This cross frame stiffens a drone's pod between the battery bay and the parachute bay, and carries the radio.

Heights are from the pod's base line, widths from its centre.
- Pod inside at this station: half-width 104 at height 80, crown at 219.
- The fixed shell ends at height 126 over the front half of the frame's thickness, and at 135 over the rear half. Above it, a removable front cover and the parachute hatch meet over the frame's edge. Both must lift off freely, the hatch in flight.
- Floor: upper face at height 46, 4 mm thick, with slots 16.2 × 4.2 mm centred at ±66.
- Straps along both flanks stand in to ±102.1 between heights 70 and 90. The frame is lowered between them.
- Radio: 210 g on the front face, two M3 screws at ±32, height 158. The launch loads it with 8 g, 17 N.
- Wiring for camera, battery and sensors passes between heights 74 and 118, on both sides.
- The parachute pack behind must not reach the radio.
- Space fore and aft: 9 mm to the battery, 3 mm to a shelf.
- 40 a year, glued in.

A flat part with a free outline suits laser-cut birch plywood: no tooling, and it glues well to floor and shell. Sheet of 4 mm fits the floor's slots.

Two 16 mm tenons place the frame on the floor and reach through to its underside. Up to height 90 the sides are cut back to flats at ±102.0, so the frame slides down between the straps. Above that, it follows the shell, and higher up the two covers, with 0.18 mm of play. Glue goes on this edge only up to height 126: further up it could hold the parachute hatch shut.

Two windows, 76 × 44 mm with R10 corners, pass the wiring and leave a 12 mm post in the middle. Everything above them stays closed, which keeps the parachute pack away from the radio and gives its two screws solid wood. Their 3.4 mm holes let M3 screws in from the rear.

The part in FreeCAD (millimetres):

```python
"""Hatch frame."""

import math
import FreeCAD as App
import Part
from FreeCAD import Vector

BOND, SKIN_BOND = 0.1, 0.18  # glue lines: on an exact face, and on the free side or trimmed edge of a formed skin
PLY = 4
CLEAR = {2: 2.2, 2.5: 2.9, 3: 3.4, 4: 4.5, 5: 5.5, 6: 6.6, 8: 8.2}  # clearance holes
SIDES = (1, -1)
WALL = 1.5
SEAM_Z = 80
DRAFT = math.tan(math.radians(2))
NOSE_X = -62
POD = [
    (0, 6, 94, 100, 2, 88, 2),
    (-6, 19, 92, 113, 2, 76, 2),
    (-20, 36, 88, 129, 2.1, 63, 2),
    (-45, 54, 82, 150, 2.2, 50, 2),
    (NOSE_X, 63, SEAM_Z, 161, 2.2, 44, 2.1),
    (-140, 87, SEAM_Z, 190, 2.4, 25, 2.3),
    (-220, 99, SEAM_Z, 205, 2.5, 16, 2.4),
    (-320, 105, SEAM_Z, 217, 2.7, 10, 2.5),
    (-420, 106, SEAM_Z, 225, 2.8, 8, 2.5),
    (-565, 106, SEAM_Z, 231, 3.1, 8, 2.5),
    (-940, 106, SEAM_Z, 231, 3.1, 8, 2.5),
]
TOP = [row[:5] for row in POD]
BOTTOM = [row[:3] + row[5:] for row in POD]
FLOOR_Z = 42
HATCH_FRAME_X = -371
FLOOR_TOP = FLOOR_Z + PLY
TENON_Y = 66
TENON_W = 16
SEAM_LAP = 10
SEAM_STRAP_T = 1.2
RADIO_Z = 158
RADIO_PITCH = 64


def slab(width, height, x, y):
    """A rectangle of plywood centred on x, y."""
    return Part.makeBox(width, height, PLY, Vector(x - width / 2, y - height / 2, 0))


def holes(d, centres):
    """Cutters for round holes."""
    return [Part.makeCylinder(d / 2, PLY, Vector(x, y, 0)) for x, y in centres]


def windows(width, height, radius, centres):
    """Cutters for round-cornered openings."""
    cutters = []
    for x, y in centres:
        block = slab(width, height, x, y)
        corners = [e for e in block.Edges if e.BoundBox.ZLength > PLY / 2]
        cutters.append(block.makeFillet(radius, corners))
    return cutters


def steps(start, end, count):
    return [start + (end - start) * k / (count - 1) for k in range(count)]


def faired(rows, at):
    """The rows' values at a station, on a curve through them that never overshoots."""
    rates = [[(v - u) / (b[0] - a[0]) for u, v in zip(a, b)] for a, b in zip(rows, rows[1:])]
    inner = [[2 * p * q / (p + q) if p * q > 0 else 0 for p, q in zip(a, b)] for a, b in zip(rates, rates[1:])]
    slopes = [rates[0], *inner, rates[-1]]
    k = sum((at - row[0]) * (rows[-1][0] - rows[0][0]) > 0 for row in rows[1:-1])
    h = rows[k + 1][0] - rows[k][0]
    t = (at - rows[k][0]) / h
    return [(1 + 2 * t) * (1 - t) ** 2 * a + t * (1 - t) ** 2 * h * p + t * t * (3 - 2 * t) * b + t * t * (t - 1) * h * q
            for a, b, p, q in zip(rows[k], rows[k + 1], slopes[k], slopes[k + 1])][1:]


def curve(points):
    spline = Part.BSplineCurve()
    spline.interpolate(Points=points, Parameters=[float(k) for k in range(len(points))])
    return spline.toShape()


def outside(rows, x, turn):
    """The point of a half body at x; turn runs from 0 (port rim) over the crown to pi."""
    half, rim, crown, n = faired(rows, x)
    c, s = math.cos(turn), abs(math.sin(turn))
    r = (abs(c) ** n + s ** n) ** (-1 / n)
    rise = (crown - rim) * r * s
    return Vector(x, (half - DRAFT * abs(rise)) * r * c, rim + rise)


def outward(rows, x, turn):
    along = outside(rows, x + 0.2, turn) - outside(rows, x - 0.2, turn)
    across = outside(rows, x, min(turn + 0.01, math.pi)) - outside(rows, x, max(turn - 0.01, 0))
    normal = across.cross(along)
    return normal * (math.copysign(1, rows[-1][3] - rows[-1][2]) / normal.Length)


def under(rows, x, turn, depth):
    """The point of that station which lies depth under the outer face."""
    n = outward(rows, x, turn)
    flat = Vector(0, n.y, n.z if math.sin(turn) > 1e-6 else 0)
    return outside(rows, x, turn) - flat * (depth / flat.Length ** 2)


def turn_at(rows, x, z, depth=0):
    """The turn at which the port side, at that depth, passes height z."""
    low, high, rising = 0, math.pi / 2, rows[-1][3] > rows[-1][2]
    for _ in range(18):
        middle = (low + high) / 2
        low, high = (middle, high) if (under(rows, x, middle, depth).z < z) == rising else (low, middle)
    return low


def half_width(x, z, depth=WALL + SKIN_BOND):
    rows = TOP if z > SEAM_Z else BOTTOM
    return under(rows, x, turn_at(rows, x, z, depth), depth).y


def arch(rows, x, depth=0, turns=(0, math.pi), count=25):
    return [under(rows, x, turn, depth) for turn in steps(*turns, count)]


def frame_face(x):
    """The inside of the pod at x, laid flat: X across, Y up."""
    top, bottom = ([Vector(p.y, p.z, 0) for p in arch(rows, x, WALL + SKIN_BOND)] for rows in (TOP, BOTTOM))
    return Part.Face(Part.Wire([curve(top), curve([top[-1], *bottom[-2:0:-1], top[0]])]))


def strap_face(x):
    return half_width(x, SEAM_Z - SEAM_LAP) - SEAM_STRAP_T


def strap_reliefs(x):
    """Cutters for the flats on which a frame slides down between the seam straps."""
    offset = strap_face(x) - BOND + 10
    return [slab(20, 2 * (SEAM_Z + SEAM_LAP + BOND), s * offset, 0) for s in SIDES]


def floor_tenons(frame):
    """Cuts a frame off at the floor and leaves two tenons."""
    frame = frame.cut(slab(300, 2 * FLOOR_TOP, 0, 0))
    tenons = [slab(TENON_W, 2 * PLY, s * TENON_Y, FLOOR_TOP) for s in SIDES]
    return frame.fuse(tenons).removeSplitter()


frame = frame_face(HATCH_FRAME_X + PLY).extrude(Vector(0, 0, PLY))
frame = frame.cut(strap_reliefs(HATCH_FRAME_X + PLY))
frame = floor_tenons(frame)
frame = frame.cut(windows(76, 44, 10, [(s * 44, 96) for s in SIDES]))
frame = frame.cut(holes(CLEAR[3], [(s * RADIO_PITCH / 2, RADIO_Z) for s in SIDES]))

result = frame.removeSplitter()
Part.show(result)
```
